A bench instrument has an open-fronted sample chamber between its base and its head. This panel closes the left side and joins the two.

- Datum: outer face; y from the lift axis to the rear; z from the bench.
- Base plate top at z 37. A curved apron is welded to the front edge at y -93, up to z 155.
- Chamber open ahead of y 17, from z 157 to 383.
- Head front welded at y -88, from z 383 up.
- Deck frame (z 155 to 157) and roof (z 383 to 385) are welded inside. Each has a tab 2 mm thick, 9 to 16 mm in from the outer face, ending at y 185.8.
- Rear cover lies on y 185.8, lid on z 493.8.
- M4 screws 9 mm in from the outer face: base at y -60 and 105; rear at z 70, 430 and 476; top at y 30.
- Carries half of the head's 30 N.
- Press brake: inside radius equals thickness.
- 200 a year.

One C-shaped sheet joins base and head without a seam at the chamber. I make it of 1.2 mm steel DC01, laser cut, bent, welded to its neighbours and powder coated.

Flanges 16 mm wide run along base, rear and top. They stiffen the edges and give the M4 screws a seat; 5.4 mm holes take clinch nuts, since 1.2 mm of steel is too thin to tap. A 6 mm lip stiffens the free edge of the chamber opening. Slots 1.5 mm high relieve the ends of that bend, and neighbouring flanges stop 0.5 mm short of each other's bends.

Two notches in the rear flange, 7.2 mm wide and 2.2 mm high, receive the tabs of roof and deck frame with 0.2 mm play, so the parts locate themselves for welding.

CAD program (OpenSCAD, mm):

```openscad
// Left side.

$fn = 96;

HALF = 125;
FRONT = -93;
BACK = 187;
FOOT_H = 22;
BASE_T = 15;
Z_BASE = FOOT_H + BASE_T;
Z_DECK = 158;
Z_HEAD = 383;
Z_TOP = 495;
// covers, inner plates, stainless; each bends at a radius of its thickness
SKIN = 1.2;
PLATE = 2;
BRIGHT = 1;
Z_FRAME = Z_DECK - BRIGHT - PLATE;
NOTCH_Y = 17;
LIP = 6;
FACE_Y = -121;
FACE_HALF = 78;
FACET = 35;
CORNER_Y = FACE_Y + (HALF - FACE_HALF) * tan(FACET);
FLANGE = 16;
RELIEF = 1.5;
GAP = 0.5;
TAB_W = 7;
TAB_PLAY = 0.2;
FLANGE_X = HALF - 9;
HOUSING_SCREWS_Y = [-60, 105];
TOP_SCREW_Y = 30;
REAR_SCREWS_Z = [70, 430, 476];
CLINCH_HOLE = 5.4;
eps = 0.1;

// The section of a flange that is bent in from x = 0, with its outer face at the given height.
module folded(face, way, leg, t) {
    inner = face + way * t;
    bend = face + way * 2 * t;
    end = face + way * 2.5 * t;
    step = 360 / $fn;
    polygon(concat(
        [[0, end]],
        [for (a = [0:step:90]) [-2 * t + 2 * t * cos(a), bend - way * 2 * t * sin(a)]],
        [[-leg, face], [-leg, inner]],
        [for (a = [90:-step:0]) [-2 * t + t * cos(a), bend - way * t * sin(a)]],
        [[-t, end]]
    ));
}

module slot(length, d) {
    hull()
        for (s = [-1, 1])
            translate([s * (length - d) / 2, 0])
                circle(d = d);
}

module clinch_hole() {
    translate([0, 0, -eps])
        cylinder(d = CLINCH_HOLE, h = SKIN + 2 * eps);
}

// C-shaped panel; x = 0 is its outer face.
module right_side() {
    bend = 2 * SKIN;
    top = Z_TOP - SKIN;
    rear = BACK - SKIN;
    sill = Z_DECK - BRIGHT;
    flange_end = rear - bend - GAP;
    x = FLANGE_X - HALF;

    difference() {
        union() {
            translate([-SKIN, 0, 0])
                rotate([90, 0, 90])
                    linear_extrude(SKIN)
                        difference() {
                            polygon([
                                [FRONT, Z_BASE + bend], [rear - bend, Z_BASE + bend],
                                [rear - bend, top - bend], [CORNER_Y, top - bend],
                                [CORNER_Y, Z_HEAD], [NOTCH_Y + bend, Z_HEAD],
                                [NOTCH_Y + bend, sill], [FRONT, sill]
                            ]);
                            // reliefs
                            for (z = [sill + RELIEF / 2, Z_HEAD - RELIEF / 2])
                                translate([NOTCH_Y + bend, z])
                                    slot(2 * RELIEF, RELIEF);
                        }

            // base and top flanges
            for (f = [[FRONT + 1, Z_BASE, 1], [CORNER_Y + 1, top, -1]])
                translate([0, flange_end, 0])
                    rotate([90, 0, 0])
                        linear_extrude(flange_end - f[0])
                            folded(f[1], f[2], FLANGE, SKIN);

            // rear flange
            translate([0, 0, Z_BASE + bend + GAP])
                linear_extrude(top - Z_BASE - 2 * (bend + GAP))
                    folded(rear, -1, FLANGE, SKIN);

            // lip of the notch
            translate([0, 0, sill + RELIEF])
                linear_extrude(Z_HEAD - sill - 2 * RELIEF)
                    folded(NOTCH_Y, 1, LIP, SKIN);
        }

        // notches for the deck frame and roof
        for (z = [Z_FRAME + PLATE / 2, Z_HEAD + PLATE / 2])
            translate([-FLANGE, rear - SKIN / 2, z])
                cube([2 * (TAB_W + TAB_PLAY), SKIN + 2 * eps, PLATE + TAB_PLAY], center = true);

        // base holes
        for (y = HOUSING_SCREWS_Y)
            translate([x, y, Z_BASE])
                clinch_hole();

        // rear holes
        for (z = REAR_SCREWS_Z)
            translate([x, rear, z])
                rotate([90, 0, 0])
                    clinch_hole();

        // top hole
        translate([x, TOP_SCREW_Y, top - SKIN])
            clinch_hole();
    }
}

mirror([1, 0, 0])
    right_side();
```
